- Joins the two front posts of a small indoor robot and holds a sensor that watches for drops in the floor.
- Heights are from the floor, widths from the robot's middle plane.
- Posts: 30 mm square with 3 mm corner radii, centred 60 mm to each side, standing on a base plate whose top is at 133 mm. The part is welded to their front faces.
- Base plate: 3 mm thick. In front of the part it leaves the way free: its front edge is flush with the posts' front faces out to 72 mm to each side, and it is cut away up to 41 mm to each side for the sensor's eye.
- Sensor: sits behind the part, between the posts; body 72 x 42 mm, 40 g. Two M3 screws enter it from the front, 30 mm to each side at 171 mm.
- The sensor's eye is a barrel 18 mm wide, centred at 128 mm. It looks forward and 38 degrees down, and needs a free view.
- Two 2.5 mm leads pass from front to rear, 33 mm to each side at about 121 mm.
- A camera bracket starts at 229 mm.
- 200 a year.

The load is only a 40 g sensor and the bracing of two posts, so 2 mm steel sheet does. It is flat and laser-cut, and welds to the steel posts.

The posts' inner edges are 90 mm apart. A width of 104 mm laps each post by 7 mm, of which 4 mm lie on the flat beyond the corner radius. The plate's edge then makes a fillet weld on the post's face.

The eye and the leads share one opening from below, 76 mm wide and reaching up to 138 mm. Its top lies 10 mm above the eye's centre, and the view slants down through it. At 33 mm from the middle, the leads stay inside its sides at 38 mm.

The sensor hangs on two 3.4 mm holes, 60 mm apart. The top ends at 203 mm, under the camera bracket, with corners of 20 mm radius.

The model, in build123d:

```python
"""Cross plate, drawn lying flat: y is up on the robot, and z is forward.

The origin lies on the robot's middle plane, 100 mm above the floor, level with the posts' front faces.
"""

from build123d import *

SHEET = 2
CLEAR = {3: 3.4, 4: 4.5, 6: 6.6}  # clearance holes
CROSS_W, CROSS_Z, CROSS_TOP, CROSS_ARCH_W, CROSS_ARCH_TOP = 104, 100, 203, 76, 138
DROP_SCREW_X, DROP_SCREW_Z = 30, 171

high = CROSS_TOP - CROSS_Z
with BuildPart() as part:
    with BuildSketch() as face:
        Rectangle(CROSS_W, high, align=(Align.CENTER, Align.MIN))
        fillet(face.vertices().group_by(Axis.Y)[-1], 20)
        RectangleRounded(CROSS_ARCH_W, 2 * (CROSS_ARCH_TOP - CROSS_Z), 3, mode=Mode.SUBTRACT)
        with Locations(*[(s * DROP_SCREW_X, DROP_SCREW_Z - CROSS_Z) for s in (1, -1)]):
            Circle(CLEAR[3] / 2, mode=Mode.SUBTRACT)
    extrude(amount=SHEET)

result = part.part
```
